- The ground runner of a camera drone's leg, lying fore and aft; 20 a year.
- Datum: the runner's centre, on its own axis.
- One strut, a flat tube 10 mm wide across the runner and 20 mm along it, stands on its top at the centre.
- Two side plates, one on each flank, join runner and strut. Their M3 bolts cross the runner 28 mm ahead of and behind the centre, at mid-height. Each bolt has a 4.9 mm sleeve round it inside the runner.
- The side plates stand 10 mm apart.
- Stock rubber caps for 20 × 10 mm tube close the ends and touch the ground.
- The drone's centre of gravity is about 650 mm up, and it must not tip on a 20° slope.
- Loads: 400 N up under the strut, or 120 N up at one end.
- Grass, dust and gravel.

Standing on 20° needs 650 × tan 20° = 237 mm of runner each way. I take 310 mm, so the skid is 620 mm long and tips at about 25°.

The caps and side plates call for 20 × 10 mm flat tube. I saw it from 6061-T6 stock with a 1 mm wall and set it on edge, 20 mm high, because the end load bends it upward. That load acts 305 mm out, at the middle of the cap, and the nearest bolt is at 28 mm: 120 × 277 = 33 N m. The drilled section has 276 mm³, which gives 120 MPa against a yield of about 275.

The only machining is two 5 mm cross holes, drilled in a jig. They take the bolts' sleeves with 0.1 mm of play, and they lie at mid-height, where bending stress is lowest. The skid is symmetrical, so it fits either way round.

The part in build123d (millimetres):

```python
"""Skid."""

from build123d import *

LEG_W, LEG_D, LEG_WALL = 10, 20, 1
CRUSH_HOLE = 5
SKID_L = 620
GUSSET_SKID = 56

with BuildPart() as skid:
    with BuildSketch(Plane.XZ):
        Rectangle(LEG_W, LEG_D)
        Rectangle(LEG_W - 2 * LEG_WALL, LEG_D - 2 * LEG_WALL, mode=Mode.SUBTRACT)
    extrude(amount=SKID_L / 2, both=True)
    with GridLocations(0, GUSSET_SKID, 1, 2):
        Cylinder(CRUSH_HOLE / 2, LEG_W, rotation=(0, 90, 0), mode=Mode.SUBTRACT)

result = skid.part
```
